- Closes the rear of a servo motor on a welding robot, over its brake and encoder.
- Datum: the rear face of the motor's end shield, 102 across.
- Two M3 threads in the shield, opposite each other on a 94 circle.
- Inside: a brake 87 across and 28 long, then an encoder 35 across, ending 42 from the face.
- Flat leads come out of the shield 36 from the axis, at right angles to the screws, pass outside the brake and run behind the encoder.
- A connector with a 10 mm spigot stands on the axis at the rear and is potted in.
- No load but knocks and the pull of a cable. Spatter and dust.
- 24 a year.

Two dozen a year rules out a mould, so the cap is printed in PA12 powder, which also needs no draft. It is then painted.

The bore is 88.5 mm, 0.75 clear of the brake all round. The inside is 44 mm deep, which leaves 2 mm behind the encoder for the leads. They pass the brake in a channel 14 mm wide, cut into the wall until 2.75 mm is left at its middle and 2.57 mm at its rounded corners.

The wall is otherwise 6.75 mm, thick enough to take the M3 screws lengthwise outside the brake. Their heads sit in slots open to the side, 41 mm up, so a 45 mm screw bites 4 mm into the shield. Beside the heads the slots break into the inside by 0.5 mm, which has to be sealed. The 5.5 mm end wall gives the connector's spigot a 10.2 mm hole to be bonded in. Eight low ribs run up the outside.

The model, in CadQuery:

```python
"""Large motor cap."""

import cadquery as cq

CLEAR = {2.5: 2.9, 3: 3.4, 4: 4.5, 5: 5.5, 6: 6.6, 8: 9, 10: 11, 12: 13.5, 16: 17.5, 20: 22}  # ISO 273
HEAD = {2.5: 4.5, 3: 5.5, 4: 7, 5: 8.5, 6: 10, 8: 13, 10: 16, 12: 18, 16: 24, 20: 30}  # ISO 4762, ISO 4017

back = 102
cap_pcd = 94
cap_l = 45
tie = 3
brake_od = 87
brake_length = 28
ENCODER_Z = (3.5, 14)  # z from the brake's back
LEAD_ROOM = 2
LEAD_WAY = 14
floor = brake_length + ENCODER_Z[1] + LEAD_ROOM  # the cap's floor and back, from the brake's seat
cap_back = floor + 5.5
PLUG_STEM = 10
lead_way = -(brake_od + back - 4) / 4  # Where the leads pass the brake, in y.
CAP_BITE = 4

cap = cq.Workplane("XY").circle(back / 2).extrude(cap_back).edges(">Z").fillet(3)

ribs = cq.Workplane("XY").polarArray(back / 2, 22.5, 360, 8).rect(3, 6).extrude(cap_back - 6)
cap = cap.union(ribs)

cap = cap.cut(cq.Workplane("XY").circle((brake_od + 1.5) / 2).extrude(floor))

# way for the leads of stator and earth
way = (
    cq.Workplane("XY")
    .center(0, (lead_way - 2) / 2)
    .rect(LEAD_WAY, 2 - lead_way)
    .extrude(floor)
    .edges("|Z")
    .fillet(3)
)
cap = cap.cut(way)

cap = (
    cap.cut(cq.Workplane("XY", origin=(0, 0, floor - 1)).circle((PLUG_STEM + 0.2) / 2).extrude(cap_back))
    .cut(
        cq.Workplane("XY")
        .pushPoints([(cap_pcd / 2, 0), (-cap_pcd / 2, 0)])
        .circle(CLEAR[tie] / 2)
        .extrude(cap_back)
    )
    .cut(
        cq.Workplane("XY", origin=(0, 0, cap_l - CAP_BITE))
        .pushPoints([(back / 2, 0), (-back / 2, 0)])
        .slot2D(back - cap_pcd + HEAD[tie] + 1, HEAD[tie] + 1)
        .extrude(cap_back)
    )
)

result = cap
```
